Design the plate that closes the rear of a planet carrier. Datum: its front face, z = 0, which lies on the carrier's three posts; the plate extends to negative z.

Each post has an M3 thread at 17.5 mm radius. Midway between posts, at 14 mm radius, 5 mm pins reach 3.5 mm past the datum, and 10 mm thrust washers run on the face round them. The plate carries the inner ring of a 45 x 55 x 6 bearing at z -9.5 to -3.5, and the outer ring of a 12 x 21 x 5 bearing at -9.5 to -4.5. A rotor hub, 11.8 mm across, passes through the middle. The rotor's disc turns at z -11.5; three evenly spaced 6.5 mm holes through it, at 17.5 mm radius, let tools reach the plate from the rear.

At peak each pin pushes sideways with 357 N. The carrier may be pulled forward with 550 N. For service plate, small bearing and rotor must come out rearward together. 1,500 a year.

Both bearings and the pins must run true to one axis, so the plate is turned from 7075-T6 in two chuckings, then drilled and anodised. It is 10.5 mm thick, which leaves 1 mm to the rotor's disc.

A lip 47.5 mm across and 1 mm thick stands behind the large bearing's inner ring. When the carrier is pulled forward, this lip takes the 550 N. The small bearing's seat opens to the rear and ends at a shoulder with an 18 mm bore, wide enough for the hub, while the washers keep almost their whole track.

The pins slide into 5.02 mm holes, so the plate can come off. Three M3 screws clamp it, with their heads sunk 4.5 mm and 6 mm of metal under them; friction at the posts returns the pins' side load. Between the screws are three M3 threads, 5 mm deep, for a puller.

CAD program (build123d, mm):

```python
"""Carrier plate."""

from build123d import *

HEIGHT = 42.6
BREAK = 0.3  # edge breaks and lead-ins
SNUG = 0.02  # play of the pins in their holes, and of the small bearing's outer ring, which is set in retaining compound
OUTPUT_BEARING = (45, 58, 7)  # 6809-ZZ/C4: bore, outside, width
REAR_BEARING = (45, 55, 6)  # 6709-ZZ/C4
ROTOR_BEARING = (12, 21, 5)  # 6801-ZZ
NEEDLE_CAGE = (5, 8, 8)  # K5x8x8
SHIM = (5, 10, 0.5)  # DIN 988
PIN_D = 5
PITCH = {2: 0.4, 2.5: 0.45, 3: 0.5, 4: 0.7}  # ISO 261 coarse threads
CLEARANCE = {2: 2.4, 2.5: 2.9, 3: 3.4}  # ISO 273 medium holes
MODULE = 0.5
PLANET_TEETH = 43
RING_TEETH = 99
PLANETS = 3
PLANET_R = MODULE * (RING_TEETH - PLANET_TEETH) / 2
BOSS_H = 9.5
WALL_H = 16  # the housing's inner wall, which ends level with the rear faces of both bearings
BEARING_SEAT = BOSS_H - OUTPUT_BEARING[2]
FLANGE_T = 1.5
CARRIER_T = OUTPUT_BEARING[2] + FLANGE_T
POST_R, POST_START, POST_H = 17.5, 180 / PLANETS, NEEDLE_CAGE[2] + 2 * SHIM[2]
POST_M = 3
PLATE_LIP_D, PLATE_LIP_T, PLATE_NECK_D = 47.5, 1, 44
PLATE_BORE = 18
PLATE_SINK_D, PLATE_SINK_DEPTH = 6, 4.5
PLATE_PIN_DEPTH, PLATE_PIN_DRILL = 4, 4.7
PULLER_M, PULLER_START, PULLER_THREAD, PULLER_DRILL = 3, POST_START + 30, 5, 6.5  # a puller draws plate and rotor out as one
PLATE_D = REAR_BEARING[0]
ROTOR_SEAT_D = ROTOR_BEARING[1] + SNUG
Z_CARRIER = HEIGHT - CARRIER_T
Z_MOUNT = Z_CARRIER - BEARING_SEAT
Z_PLATE = Z_CARRIER - POST_H
Z_STATOR = Z_MOUNT - WALL_H
PLATE_T = Z_PLATE - Z_STATOR + PLATE_LIP_T
FOOT = (Align.CENTER, Align.CENTER, Align.MIN)
HANG = (Align.CENTER, Align.CENTER, Align.MAX)


def half_section(*corners):
    """The sketch of a turned piece, from its corners: (diameter, z) or (diameter, z, chamfer)."""
    with BuildSketch(Plane.XZ) as section:
        Polygon(*[(d / 2, z) for d, z, *_ in corners], align=None)
        for d, z, size in (corner for corner in corners if len(corner) == 3):
            chamfer(section.vertices().sort_by_distance((d / 2, z, 0))[0], size)
    return section.sketch


journal, lip = PLATE_D, PLATE_LIP_T - PLATE_T
with BuildPart() as plate:
    revolve(half_section(
        (PLATE_BORE, 0, BREAK), (PLATE_NECK_D, 0, BREAK), (PLATE_NECK_D, lip + REAR_BEARING[2] + 0.5), (journal, lip + REAR_BEARING[2]),
        (journal, lip), (PLATE_LIP_D, lip), (PLATE_LIP_D, -PLATE_T, BREAK), (ROTOR_SEAT_D, -PLATE_T, BREAK),
        (ROTOR_SEAT_D, lip + ROTOR_BEARING[2]), (PLATE_BORE, lip + ROTOR_BEARING[2])), Axis.Z)
    with PolarLocations(PLANET_R, PLANETS):
        CounterSinkHole((PIN_D + SNUG) / 2, PIN_D / 2 + BREAK, PLATE_PIN_DEPTH, 90)
        Cylinder(PIN_D / 2 - 0.1, PLATE_PIN_DRILL, align=HANG, mode=Mode.SUBTRACT)
    with Locations((0, 0, -PLATE_T)), PolarLocations(POST_R, PLANETS, POST_START):
        Cylinder(CLEARANCE[POST_M] / 2, PLATE_T, align=FOOT, mode=Mode.SUBTRACT)
        Cylinder(PLATE_SINK_D / 2, PLATE_SINK_DEPTH, align=FOOT, mode=Mode.SUBTRACT)
    with Locations((0, 0, -PLATE_T)), PolarLocations(POST_R, PLANETS, PULLER_START):
        Cylinder(PULLER_M / 2, PULLER_THREAD, align=FOOT, mode=Mode.SUBTRACT)
        Cylinder((PULLER_M - PITCH[PULLER_M]) / 2, PULLER_DRILL, align=FOOT, mode=Mode.SUBTRACT)

result = plate.part
```
